- Two of these carry a 1,550 kg indoor transformer on a concrete floor. Datum: the beam's middle, at floor level.
- Floor: two M16 anchors on the centre line, 450 to each side.
- Above: a flat seat 50 over the floor. In its middle lies a pad, 216 along by 100 across, with 4.5 kN of core weight.
- Two feet, 100 across, stand on the seat from 155 to 260 on each side, with about 1.5 kN each. Each takes two M12 bolts, 237 from the middle and 22 to either side of the centre line. Their nuts go on from below.
- An M12 earth stud points out sideways, 450 from the middle and 22 above the floor, with its head inside.
- Room: 1,050 long, 160 wide.
- 600 a year.

The seat has to be flat, open underneath for nuts and stud head, and 50 high. A folded channel with its web up does all three in one piece. I cut it by laser from 5 mm S235 and fold it with a 5 mm inside radius. 600 a year doesn't pay for more tooling than that.

It is 120 wide, so the flanges stand just outside the 100 wide feet and pad, and the web has little to span. If the whole core weight is spread over a 110 span, the web sees 4,500 x 110 / 8 = 62 N m on a 216 x 5 section, or 69 MPa.

At 950 long it leaves 16 mm of metal beyond the anchor holes. These are 18 for M16, and the foot holes 13.5 for M12. One flange has a 13.5 hole for the earth stud. Both beams get it, so there is one part to stock; on the second it stays spare.

The web alone doesn't bear the floor anchors at full torque. An M16 expansion anchor set with 100 N m pulls about 31 kN, and 31,000 x 110 / 4 = 853 N m would put 950 MPa even on the 216 x 5 section, where S235 yields at 235. So under each anchor hole a steel block fills the 45 between floor and web. It is sawn from 50 x 30 flat bar, drilled 18, set flush with the beam's end and welded to the web along both long sides. It presses on the concrete with 31,000 / (50 x 30 - 254) = 25 MPa, which so small a patch of floor bears. It is only 30 across the beam, so that 40 stays free beside it to bring in the earth stud, an M12 x 30 that is 37.5 long with its head.

The model, in OpenSCAD:

```openscad
// Base beam.

$fn = 96;

BASE_L = 950;
BASE_W = 120;
BASE_H = 50;
PLATE_T = 5;  // sheet thickness
PLATE_R = 5;  // inner bend radius
FLOOR_HOLE = 18;  // M16 floor anchors
FLOOR_HOLE_X = 450;
BLOCK_L = 50;  // welded blocks carry the anchors' pull from web to floor
BLOCK_W = 30;  // leaves room to bring in the earth stud
EARTH_X = -450;  // M12 earth stud; its head is brazed to the beam
EARTH_Z = 22;
FOOT_BOLT_X = 237;
FOOT_BOLT_Y = 22;
CLEARANCE_M12 = 13.5;

eps = 0.1;

// A section from the bottom up to the height, with both top corners rounded.
module round_top(width, height, radius, bottom = 0) {
    hull() {
        for (side = [-1, 1])
            translate([side * (width / 2 - radius), height - radius])
                circle(r = radius);
        translate([-width / 2, bottom])
            square([width, height - radius - bottom]);
    }
}

// A folded channel with its web up and its flanges down to y = 0.
module channel(width, height) {
    difference() {
        round_top(width, height, PLATE_R + PLATE_T);
        round_top(width - 2 * PLATE_T, height - PLATE_T, PLATE_R, -eps);
    }
}

// A hole down through the web.
module web_hole(diameter) {
    translate([0, 0, BASE_H - PLATE_T - eps])
        cylinder(d = diameter, h = PLATE_T + 2 * eps);
}

difference() {
    union() {
        rotate([90, 0, 90])
            linear_extrude(height = BASE_L, center = true)
                channel(BASE_W, BASE_H);

        for (x = [-FLOOR_HOLE_X, FLOOR_HOLE_X])
            translate([x - BLOCK_L / 2, -BLOCK_W / 2, 0])
                cube([BLOCK_L, BLOCK_W, BASE_H - PLATE_T + eps]);
    }

    // Through web and block
    for (x = [-FLOOR_HOLE_X, FLOOR_HOLE_X])
        translate([x, 0, -eps])
            cylinder(d = FLOOR_HOLE, h = BASE_H + 2 * eps);

    for (x = [-FOOT_BOLT_X, FOOT_BOLT_X], y = [-FOOT_BOLT_Y, FOOT_BOLT_Y])
        translate([x, y, 0])
            web_hole(CLEARANCE_M12);

    translate([EARTH_X, -BASE_W / 2 - eps, EARTH_Z])
        rotate([-90, 0, 0])
            cylinder(d = CLEARANCE_M12, h = PLATE_T + 2 * eps);
}
```
